Two places on a palletizing robot need the same retainer, so 600 are wanted a year. At the elbow it holds a taper bearing's inner ring, 50 mm bore with a 1 mm chamfer, on its journal: an M16 tie rod and nut pull it against that ring and a 17 × 24 mm shim on the journal's end, in the elbow link's 90 mm bore, which a cap closes further out. On the frame it keeps a 50 mm stop pin in a through bore by an M16 screw in the pin's top, which ends 0.5 mm below the boss when the pin's 56 mm collar bears on the boss's underside; there it carries the pin's weight and the jolts of travel, and is exposed to hose water.

Both jobs ask for a stiff washer that spans a 50 mm bore and bears on the metal round it. An outside diameter of 60 mm does that. After the chamfers it touches a ring from 52 to 59 mm on the bearing, and it leaves 15 mm all round in the link's 90 mm bore.

The hole is 17 mm, 1 mm over the M16 thread, since the disc centres nothing. It is 8 mm thick. At the elbow the shim supports it near the middle, so the tie rod's pull does not dish it. On the frame the 0.5 mm gap makes sure that the screw draws the pin up firmly before the two could meet. But nothing supports the middle there. Across its 43 mm of steel the disc yields at 235 N/mm² × 43 × 8² / 4 = 162 N m, and over the 14 mm from the screw's head to the boss a pull of 162 × π / 0.014 = 36 kN reaches that. A fully tightened M16 of class 8.8 pulls about 80 kN and would dish the disc, so this screw must be held to 30 N m, with thread locker. That still gives about 9 kN, some 300 times the weight of the 3 kg pin.

Mild steel is enough. The disc is turned from bar, parted off and faced, and zinc-plated against water. One size for both places saves a second part.

The model, in OpenSCAD:

```openscad
// End disc.

$fn = 96;

END_DISC_T = 8;
END_DISC_R = 30;
BORE_R = 8.5;
BOTTOM_CHAMFER = 0.5;
TOP_CHAMFER = 1;

// A half section (r, z), turned about the z axis.
module end_disc() {
    rotate_extrude()
        polygon([
            [BORE_R, 0],
            [END_DISC_R - BOTTOM_CHAMFER, 0],
            [END_DISC_R, BOTTOM_CHAMFER],
            [END_DISC_R, END_DISC_T - TOP_CHAMFER],
            [END_DISC_R - TOP_CHAMFER, END_DISC_T],
            [BORE_R, END_DISC_T]
        ]);
}

end_disc();
```
